This is the fixed half of a concealed door hinge on a sheet-steel enclosure. One sits at the top of the opening and one at the bottom. All sizes are from the hinge pin's upright axis, seen from the front.

- Pin: 5 mm, fixed in this part. The upper one is welded in before the box is coated, the lower one driven in afterwards, when the door is hung. The door turns on it by 105 degrees.
- Box: a level lip of 1.2 mm sheet ends 9 mm left of the axis and runs on to the left. Its front edge, on which the door's foam seals, is 5.8 mm in front; its root is 8.5 mm behind.
- Door: its side wall's inner face is 4.8 mm to the right, and its rear edge 4.5 mm behind. Both swing round behind the pin.
- The door's own leaf turns 4 mm from the lip.
- Load: 220 N, level, when the open door is pushed against its stop. The door's weight, about 35 N, rests on the upper leaf.
- The place gets wet.
- 4,000 a year.

A flat leaf welded on the lip takes this level load in its own plane, where 3 mm plate is stiff. It needs no bend, and the same shape serves top and bottom.

- **Root:** 36 mm of the leaf lies along the lip. Its front edge stays 0.3 mm behind the lip's, so the foam still meets the lip first. At the back it keeps 2 mm off the lip's root, clear of its bend.
- **Neck:** cut away to 2 mm behind the axis, so the door's side wall can swing in behind it. The neck is 7.5 mm wide where it leaves the lip: 220 N x 9 mm / 28 mm³ = 70 MPa, low for S355. The door's weight bends the upper neck flatwise: 35 N x 9 mm / 11.25 mm³ = 28 MPa, low too.
- **Knuckle:** 4.2 mm radius round the pin, which clears the door's wall by 0.6 mm.
- **Hole:** 5 mm, drilled in a jig, because the pin is fixed in it and needs a truer bore than the laser leaves.

The outline is laser cut. The leaf is tumbled, welded on and powder coated with the box. The lower leaf's hole is plugged for the coating, so that its pin still fits, and the upper pin is capped, so that the door still turns freely on it. Both are left bare by this, so they are greased when the door is hung.

CAD program (FreeCAD, mm):

```python
"""Body leaf. Lies on the top or bottom lip, which the door so loads in its plane. The door's rim swings in behind its neck."""

import math

import FreeCAD as App
import Part
from FreeCAD import Vector

WIDTH = 700
DEPTH = 278
THICK = 3
GUTTER = 18
PIN_X = 341
PIN_Y = -286.5
PIN_D = 5
KNUCKLE = 4.2

lip, back, face = WIDTH / 2 - GUTTER - PIN_X, -DEPTH - 2 - PIN_Y, -5.5

# The neck's rear edge runs into the knuckle here
neck = Vector(-math.sqrt(KNUCKLE**2 - 2**2), 2, 0)
outline = Part.makePolygon([
    neck,
    Vector(lip + 0.5, 2, 0),
    Vector(lip - 1.5, back, 0),
    Vector(lip - 36, back, 0),
    Vector(lip - 36, face, 0),
    Vector(lip, face, 0),
    Vector(0, -KNUCKLE, 0),
])
knuckle = Part.Arc(Vector(0, -KNUCKLE, 0), Vector(KNUCKLE, 0, 0), neck).toShape()

leaf = Part.Face(Part.Wire(outline.Edges + [knuckle])).extrude(Vector(0, 0, THICK))
leaf = leaf.cut(Part.makeCylinder(PIN_D / 2, THICK + 2, Vector(0, 0, -1)))

result = leaf
Part.show(result)
```
